- Job: stop the handles of a hand riveter when the rivet's mandrel snaps and they fly together.
- Datum: x from the nose's axis, y = 0 at pivot level; the handle turns about (14, 0).
- It sits in the moving handle, a steel channel open downward, 11 mm wide inside at x = 128 and slightly narrower further on. The channel's back is 2.5 mm thick. Its outside falls at 1.9° up to x = 122, bends with a 60 mm radius, and from x = 134 rises at 9.5° on a line through (128, 16). The inside corners have a 3.75 mm radius. Under the grip the channel's open edges rise at 13.6° on a line through (140, 4.7). A 4 mm hole goes square through it at x = 146.
- From x = 143 a soft grip closes over the channel's open side.
- It lands on a lug, flat from x = 126.4 to 131.7 at y = -15.5, after the handle has turned 3° downward from this position.
- Load: a blow at each rivet; at worst two hands, 560 N at x = 200.
- Grease gets on it. 100,000 a year.

A blow at every rivet, two hands at worst and grease nearby point to polyurethane of 95 Shore A, injection-moulded in a plain two-part mould. At 11 mm thick it cools slowly, so it is gated at the root and packed long, lest its sides sink away from the channel's walls.

Two hands put 560 × 186 / 116 = 900 N on the lug. The tip is therefore blunt: a flat 4.5 mm long and some 9.5 mm wide, turned by 3° so that it lands square. That is still about 20 MPa, so the tip will squash for a moment under a full squeeze. Behind the tip some 110 mm² carry 8 MPa, more than the modulus of common 70 Shore A NBR, about 6 MPa. Made of that, the 13 mm that stand out of the channel lose about half their height, and the handles close some 10 mm too far at x = 200. Polyurethane of 95 Shore A also stands grease, and at a modulus of about 50 MPa it gives only 13 × 8 / 50 = 2 mm, or some 3 mm at x = 200.

From the tip the block widens to a root nearly 16 mm long inside the channel, which carries the push into the steel back. It is 0.03 to 0.1 mm oversize against each of the channel's walls: a block this stiff is hard to press in with more.

A 4.1 mm peg squeezes into the 4 mm hole and holds the block until the grip goes on. The tail runs on to x = 156, so the grip's mouth then traps it.

The part in FreeCAD (millimetres):

```python
"""Buffer."""

import FreeCAD as App
import Part
from FreeCAD import Vector
from math import acos, asin, atan2, cos, degrees, hypot, radians, sin, sqrt, tan

LUG_TOP = -15.5
PIVOT = (14, 0)
SHEET, LEVER_HALF, LEVER_BEND = 2.5, 8, 3.75
BACK_ROOT, BACK_ANGLE, LEVER_END = (128, 16), 9.5, 234
BACK_FRONT, BACK_R, SIDE_R = (92, 17.2), 60, 1000
EDGE_ROOT, EDGE_TIP = (140, 4.7), (LEVER_END, 27.5)
BUFFER_TIP, BUFFER_R, BUFFER_FLAT, BUFFER_ROOT, BUFFER_EDGE = (130, -7.5), 2, 4.5, (123, 139.5), 0.8
BUFFER_END, PEG_X, PEG_D, PEG_SQUEEZE = 156, 146, 4, 0.1  # the buffer's tail and its peg in the lever's back
GRIP_SQUEEZE = 0.1  # the most oversize at the channel's walls, for polyurethane of 95 Shore A
CORE_DRAFT = 0.55
REACH = hypot(BUFFER_TIP[0] - PIVOT[0], BUFFER_TIP[1])
SHUT = degrees(asin((LUG_TOP + BUFFER_R) / REACH) - asin(BUFFER_TIP[1] / REACH))


def between(a, b, x):
    """The height at x of the line through a and b."""
    return a[1] + (x - a[0]) * (b[1] - a[1]) / (b[0] - a[0])


def back_y(x):
    """The back of the lever's tail."""
    return BACK_ROOT[1] + (x - BACK_ROOT[0]) * tan(radians(BACK_ANGLE))


def edge_y(x):
    """The open edge of the lever's tail."""
    return between(EDGE_ROOT, EDGE_TIP, x)


def half_width(x):
    """The lever's tail narrows, so that the core of its grip has draft."""
    return LEVER_HALF - (x - BACK_ROOT[0]) * tan(radians(CORE_DRAFT))


def on_back(x):
    """The plane of the lever's back at x."""
    a = radians(BACK_ANGLE)
    return App.Placement(Vector(x, back_y(x), 0), App.Rotation(Vector(0, 0, 1), Vector(-sin(a), cos(a), 0)))


def on_arc(center, angle):
    """The point at an angle (radians) on a rounded end of the buffer's tip."""
    return Vector(center[0] + BUFFER_R * cos(angle), center[1] + BUFFER_R * sin(angle), 0)


def tangent_point(point, center, side):
    """Where the line from point touches a rounded end of the buffer's tip."""
    dx, dy = point[0] - center[0], point[1] - center[1]
    return on_arc(center, atan2(dy, dx) + side * acos(BUFFER_R / hypot(dx, dy)))


def tip_arc(center, start, end):
    """A rounded end of the buffer's tip, from start to end."""
    middle = (start + end) * 0.5
    return Part.Arc(start, on_arc(center, atan2(middle.y - center[1], middle.x - center[0])), end)


def extrude_both(face, depth):
    """Extrude a face in the XY plane by depth each way."""
    return face.translated(Vector(0, 0, -depth)).extrude(Vector(0, 0, 2 * depth))


def make_channel(inset):
    """The form of the lever's tail around the buffer, longer and deeper than the tail: inset 0 is its outside, SHEET its inside."""
    front, end = BACK_FRONT[0], LEVER_END + 10
    root, tip = LEVER_HALF - inset, half_width(end) - inset

    # each side is an arc that runs out into the draft
    crest = BACK_ROOT[0] - SIDE_R * tan(radians(CORE_DRAFT) / 2)
    bend = crest + SIDE_R * sin(radians(CORE_DRAFT))
    front_half = root - SIDE_R + sqrt(SIDE_R**2 - (front - crest) ** 2)
    bend_half = half_width(bend) - inset

    def at(x, z):
        return Vector(x, -50, z)

    outline = [
        Part.Arc(at(front, front_half), at(crest, root), at(bend, bend_half)),
        Part.LineSegment(at(bend, bend_half), at(end, tip)),
        Part.LineSegment(at(end, tip), at(end, -tip)),
        Part.LineSegment(at(end, -tip), at(bend, -bend_half)),
        Part.Arc(at(bend, -bend_half), at(crest, -root), at(front, -front_half)),
        Part.LineSegment(at(front, -front_half), at(front, front_half)),
    ]
    sides = Part.Face(Part.Wire([c.toShape() for c in outline])).extrude(Vector(0, 100, 0))

    points = [(front, -20), (end, -20), (end, back_y(end)), BACK_ROOT, BACK_FRONT, (front, -20)]
    profile = Part.Face(Part.makePolygon([Vector(x, y, 0) for x, y in points]))
    channel = extrude_both(profile.makeOffset2D(-inset, 2), LEVER_HALF + 1)
    corner = Vector(BACK_ROOT[0], BACK_ROOT[1] - inset, 0)
    back_edge = min(channel.Edges, key=lambda e: e.CenterOfMass.distanceToPoint(corner))
    channel = channel.makeFillet(BACK_R + inset, [back_edge]).common(sides)

    bends = [
        e
        for e in channel.Edges
        if e.CenterOfMass.y > 0 and abs(e.tangentAt((e.FirstParameter + e.LastParameter) / 2).x) > 0.5
    ]
    return channel.makeFillet(LEVER_BEND + SHEET - inset, bends)


# its tip lands flat on the lug
tilt = radians(-SHUT)
dx, dy = BUFFER_FLAT / 2 * cos(tilt), BUFFER_FLAT / 2 * sin(tilt)
left = (BUFFER_TIP[0] - dx, BUFFER_TIP[1] - dy)
right = (BUFFER_TIP[0] + dx, BUFFER_TIP[1] + dy)
root_left = Vector(BUFFER_ROOT[0], BACK_ROOT[1], 0)
root_right = Vector(BUFFER_ROOT[1], back_y(BUFFER_ROOT[1]), 0)
down = tilt - radians(90)

touch_left = tangent_point(root_left, left, 1)
touch_right = tangent_point(root_right, right, -1)
flat_left, flat_right = on_arc(left, down), on_arc(right, down)
outline = [
    Part.LineSegment(root_left, touch_left),
    tip_arc(left, touch_left, flat_left),
    Part.LineSegment(flat_left, flat_right),
    tip_arc(right, flat_right, touch_right),
    Part.LineSegment(touch_right, root_right),
    Part.LineSegment(root_right, root_left),
]
buffer = extrude_both(
    Part.Face(Part.Wire([c.toShape() for c in outline])),
    half_width(BUFFER_TIP[0]) - SHEET + GRIP_SQUEEZE / 2,
)
# the edges of both flat sides, except at the root
side_edges = [e for e in buffer.Edges if abs(e.CenterOfMass.z) > 1 and e.CenterOfMass.y < BACK_ROOT[1]]
buffer = buffer.makeChamfer(BUFFER_EDGE, side_edges)

# its tail
points = [Vector(x, edge_y(x), 0) for x in (BUFFER_TIP[0], BUFFER_END)]
points += [Vector(x, back_y(x), 0) for x in (BUFFER_END, BUFFER_TIP[0])]
tail = extrude_both(Part.Face(Part.makePolygon(points + points[:1])), LEVER_HALF)
peg = Part.makeCylinder((PEG_D + PEG_SQUEEZE) / 2, SHEET + 1, Vector(0, 0, -SHEET - 1))
peg.Placement = on_back(PEG_X)

result = buffer.fuse(tail).common(make_channel(SHEET - GRIP_SQUEEZE)).fuse(peg).removeSplitter()
Part.show(result)
```
